A spring strut on a tracked fire robot hangs from a fixed pin on the hull's side. When the strut closes, this pin is part of the bump stop.

- From the hull wall's outer face as datum, the seat runs 33 mm inward: a 25.4 mm hole in the 3 mm wall, then 25 mm holes in both walls of a 30 mm stainless tube.
- The strut's eye is 24 mm thick, with its middle 35.5 mm outside the datum and a plain bush of 20 mm bore. It swings a few degrees.
- Load: up to 13.9 kN across the pin at the eye's middle.
- The strut must come off outward with a spanner.
- The joint at the wall must be gas-tight.
- It works in fire heat, without grease.
- Needed: 480 a year.

The load hangs 35.5 mm out from the wall, so bending settles the material: 13.9 kN × 35.5 mm = 493 N m. On the 24.9 mm seat, where it enters the wall, that is 325 MPa. Stainless 316 yields at about 205 MPa. 17-4PH in condition H1150 yields at about 725 MPa and can be welded into the frame. Both figures are for cold steel; strength in the fire is to be tested.

It is turned from bar in two set-ups. The 24.9 mm shank fills the 33 mm seat. A 30 mm collar, 23.2 mm long, stops on the wall, gives the weld an edge and sets the eye's distance.

The journal is 19.85 mm, 0.15 mm under the bush so that it stays free when hot. Its 24.6 mm length leaves the eye 0.3 mm of play at each end. An M12 end, with a relief at the shoulder, takes the nut that keeps the strut on.

The part in FreeCAD (millimetres):

```python
"""Strut stud. z = 0 is the shank's inner end and z runs outward; the hull wall's outer face, the brief's datum, is at z = 33."""

import FreeCAD as App
import Part
from FreeCAD import Vector

PLATE = 3
HULL_Y = 340
TUBE = 30
PIN_SEAT = 25
END_PLAY = 0.3
STRUT_Y = 375.5
STRUT_EYE_T = 24


def threaded(d, length):
    """An M12 or M16 end, with its relief at the shoulder."""
    return [(d - 3, 4), (d, length - 4)]


WALL_DEEP = PLATE + TUBE
SHANK = (PIN_SEAT - 0.1, WALL_DEEP)
# journals are 0.15 under their bushes, for the heat
STRUT_STUD = [SHANK, (30, STRUT_Y - STRUT_EYE_T / 2 - END_PLAY - HULL_Y), (19.85, STRUT_EYE_T + 2 * END_PLAY), *threaded(12, 15)]
LEAD_IN = 0.8


def stepped(steps):
    """(r, z) along a row of steps, with a lead-in chamfer on every edge that stands out."""
    z, points = 0, []
    for k, (d, length) in enumerate(steps):
        low, high = (min(LEAD_IN, 0.4 * (d - steps[n][0])) if 0 <= n < len(steps) else 0.5 for n in (k - 1, k + 1))
        points += [(d / 2 - low, z), (d / 2, z + low)] if low > 0 else [(d / 2, z)]
        z += length
        points += [(d / 2, z - high), (d / 2 - high, z)] if high > 0 else [(d / 2, z)]
    return points


def half_section(steps):
    outer = stepped(steps)
    corners = [(0, 0)] + outer + [(0, outer[-1][1]), (0, 0)]
    return Part.Face(Part.makePolygon([Vector(r, 0, z) for r, z in corners]))


result = half_section(STRUT_STUD).revolve(Vector(0, 0, 0), Vector(0, 0, 1), 360)
Part.show(result)
```
